Each driven wheel of a low warehouse vehicle needs a surround that closes the gap between wheel and body. Sizes count from the floor under the vehicle's middle, on the axle line. The wheel is 170 mm across, reaches 279 mm out, and its axle moves 10 mm up and down about a height of 85 mm. The chassis underside is 25 mm high, with M4 threads 260 mm out and 116 mm ahead of and behind the axle. For the wheel it is cut away, at the underside to 103 mm ahead of and behind the axle. Above the wheel a steel plate ends 252 mm out, 196 to 204 mm high; body panels slid on later leave a slot from there to 258 mm. They are cut out at 102 mm radius, centred 95 mm high. The part goes on from the side, before the panels. Yearly quantity: 1,600.

The opening must suit the wheel at its highest, when the axle is at 95 mm. I centre the arch there with an 89 mm opening, which leaves 4 mm round the tyre. Outside it has 101 mm radius, 1 mm inside the panels' cut-out, and its face is 280 mm out at the foot, just beyond the wheel.

It is moulded in ABS, 2.5 mm thick: a band round the wheel with a flange turned in at the face. The mould opens along the axle, so band and legs have 1 degree of draft that way. Only the two feet, with their vertical screw holes, need a slide.

The feet lie under the chassis and take one M4 each. At the top no screw could be reached, so a tongue 44 mm wide rises to 202 mm beside the steel plate. Once the panels are on, it is trapped in the slot.

CAD program (CadQuery, mm):

```python
"""Wheel arch."""

import math
import cadquery as cq

HALF_WIDTH = 278
WALL = 3
THIN = 2.5
DRAFT = 1.5
ARCH_Z, ARCH_R, ARCH_BORE, ARCH_X = 95, 101, 89, (252, 280)
ARCH_FOOT, ARCH_TONGUE, TONGUE_TOP = (260, 116), (257.5, 44), 202  # the tongue stands between the steel plate and the body panels: its outer face, its width
FOOT_WIDE, FOOT_SEAT = 18, 9  # of the arch's feet
CLEARANCE = 25
FREE = {3: 3.4, 4: 4.5, 5: 5.5, 6: 6.6, 8: 9}


def tan(angle):
    return math.tan(math.radians(angle))


def polar(radius, angle, about=(0, 0)):
    return about[0] + radius * math.cos(math.radians(angle)), about[1] + radius * math.sin(math.radians(angle))


ARCH_HOLES = [(ARCH_FOOT[0], -ARCH_FOOT[1]), (ARCH_FOOT[0], ARCH_FOOT[1])]


def arch_outline(radius, x=0):
    """The wheel arch from the side; its legs spread by 1 degree."""
    knee = polar(radius, 1, (0, ARCH_Z))
    foot = knee[0] + knee[1] * tan(1)
    return (
        cq.Workplane("YZ", origin=(x, 0, 0))
        .moveTo(*knee)
        .threePointArc((0, ARCH_Z + radius), (-knee[0], knee[1]))
        .lineTo(-foot, 0)
        .lineTo(foot, 0)
        .close()
    )


def arch_way(radius):
    """The wheel arch's outline, right across the vehicle."""
    return arch_outline(radius).extrude(HALF_WIDTH + 20, both=True)


def arch_face(depth, z):
    return ARCH_X[1] - depth - (z - CLEARANCE + WALL) * tan(1)


def arch_back(z):
    return ARCH_X[0] - 2 + (z - CLEARANCE) * tan(1)


def side_prism(points):
    """A profile seen along the vehicle's length, wider than the arch."""
    return cq.Workplane("XZ").polyline(points).close().extrude(200, both=True)


def arch_form(depth):
    """The arch as a solid, depth under its outside; it leaves its mould along the axle."""
    low, high = -10, TONGUE_TOP + 10
    inside = side_prism([
        (ARCH_X[0] - 20, low),
        (arch_face(depth, low), low),
        (arch_face(depth, high), high),
        (ARCH_X[0] - 20, high),
    ])
    return (
        arch_outline(ARCH_R - depth, ARCH_X[0] - WALL)
        .extrude(ARCH_X[1] + 1 - ARCH_X[0] + WALL, taper=1)
        .intersect(inside)
        .faces(">X")
        .edges()
        .filter(lambda e: e.Center().z > 1)
        .fillet(2 + THIN - depth)
    )


def arch_foot(x, y):
    """It lies under the chassis; its top has draft, but for a flat seat round the screw."""
    back, front = x - FOOT_WIDE / 2, x + FOOT_WIDE / 2
    bottom = CLEARANCE - THIN
    seat = cq.Workplane("XY", origin=(back, y, bottom)).box(
        (FOOT_WIDE + FOOT_SEAT) / 2, FOOT_SEAT, THIN, centered=(False, True, False)
    )
    return (
        cq.Workplane("XZ", origin=(0, y, 0))
        .polyline([(back, bottom), (front, bottom), (front, CLEARANCE - FOOT_WIDE * tan(1)), (back, CLEARANCE)])
        .close()
        .extrude(ARCH_FOOT[1] - ARCH_R + THIN, both=True)
        .edges("|Z")
        .fillet(3)
        .union(seat)
    )


tongue_face, tongue_wide = ARCH_TONGUE
tongue = (
    cq.Workplane("YZ", origin=(ARCH_X[0], 0, TONGUE_TOP - 10))
    .placeSketch(cq.Sketch().rect(tongue_wide, 20).vertices().fillet(1))
    .extrude(tongue_face - ARCH_X[0], taper=DRAFT)
)

bottom, top = CLEARANCE - THIN, TONGUE_TOP + 10
room = side_prism([
    (arch_back(bottom), bottom),
    (ARCH_X[1] + 10, bottom),
    (ARCH_X[1] + 10, top),
    (arch_back(top), top),
])

arch = arch_form(0).union(tongue).intersect(room)
for at in ARCH_HOLES:
    arch = arch.union(arch_foot(*at))
arch = arch.cut(arch_form(THIN)).cut(arch_way(ARCH_BORE))

screws = (
    cq.Workplane("XY", origin=(0, 0, CLEARANCE))
    .pushPoints(ARCH_HOLES)
    .circle(FREE[4] / 2)
    .extrude(-THIN)
)

result = arch.cut(screws)
```
